Spent air leaves a vacuum ejector through a window in its side, and this part quiets it there; a second one closes the gap behind a blank cover on the opposite side. Each lies 3.8 mm deep between its cover and a ledge round a 34.7 x 15.1 mm opening, in a recess of 36 x 16.4 mm at the ledge, and must push the cover outward onto its snap hooks. The first one's cover lets the air out through 16 slots 1 mm wide, 201 mm² in all. From the recess's centre, hooks 4.4 mm wide pass both long edges at 9.5 mm to the left and 4.5 mm to the right, 6.1 to 7.3 mm from the long centreline; the opposite cover's hook tips stand up to 1.5 mm above the ledge at the mirrored places. About 165 L/min of dry air passes at 5 to 50 °C, a small tool must be enough to replace the first one, and 60,000 are needed a year.

The part has to let air through, act as a spring under the cover and give way where the opposite hooks poke into it. Felt does all three; a rigid porous plate would need four more notches and a separate spring.

- **Thickness:** 4 mm in a 3.8 mm space, so the felt is squeezed by 0.2 mm and keeps the cover against its hooks. Felt sheet commonly varies by 10%, or 0.4 mm, which could use up the squeeze, so order it 4 to 4.4 mm thick.
- **Outline:** 36 x 16.4 mm fills the recess at the ledge, so air goes through the felt and not round it, except at the notches.
- **Notches:** four, each 4.4 mm wide like the hooks. Their floors lie 6.2 mm from the centreline, 0.1 mm tight on the hooks' inner faces, which closes the leak there. Outside each hook a slit of 0.25 x 4.4 mm stays open to the notch, 4.4 mm² for all four, so some air still goes round the felt.

Over the opening the air moves at only 0.00275 m³/s / 524 mm² = 5.2 m/s, but the felt lies against the cover, and the air leaves it through the slots at 0.00275 m³/s / 201 mm² = 14 m/s.

The plain outline is die-cut from 4 mm sheet. It is symmetrical about its long centreline, so either face can go toward the cover.

The model, in build123d:

```python
"""Silencer. One lies under each cover, on the window's ledge; its notches hug that cover's hooks"""

from build123d import *

HOOKS_X = (-9.5, 4.5)
HOOK_W = 4.4
HOOK_Z = 7.3
SILENCER_L, SILENCER_H, SILENCER_T = 36, 16.4, 4  # squeezed by 0.2


def span(size, middle=0):
    return middle - size / 2, middle + size / 2


def raise_sketch(outline, axis, start, end, taper=0, mode=Mode.ADD):
    """Extrudes a sketch of (y, z), (x, z) or (x, y) along x, y or z; with a taper it narrows toward its end."""
    plane = {"x": Plane.YZ.offset(start), "y": Plane.XZ.offset(-start), "z": Plane.XY.offset(start)}[axis]
    way = Vector(0, 0, 1 if (end > start) != (axis == "y") else -1)
    features = []
    for face in outline.faces():
        with BuildPart(mode=Mode.PRIVATE) as feature:
            extrude(face, amount=abs(end - start), dir=way)
            if taper:
                draft(feature.faces().filter_by(Axis.Z, reverse=True), Plane((0, 0, 0), z_dir=way), taper)
        features.append(plane * feature.part)
    add(features, mode=mode)


def profile(axis, start, end, corners, taper=0, mode=Mode.ADD):
    with BuildSketch() as outline:
        Polygon(*corners, align=None)
    raise_sketch(outline, axis, start, end, taper, mode)


def silencer_outline():
    end, top, floor = SILENCER_L / 2, SILENCER_H / 2, HOOK_Z - 1.1
    notches = [span(HOOK_W, x) for x in HOOKS_X]
    half = [(-end, top), *[corner for a, b in notches for corner in ((a, top), (a, floor), (b, floor), (b, top))], (end, top)]
    return half + [(x, -y) for x, y in half[::-1]]


with BuildPart() as silencer:
    profile("z", 0, SILENCER_T, silencer_outline())

result = silencer.part
```
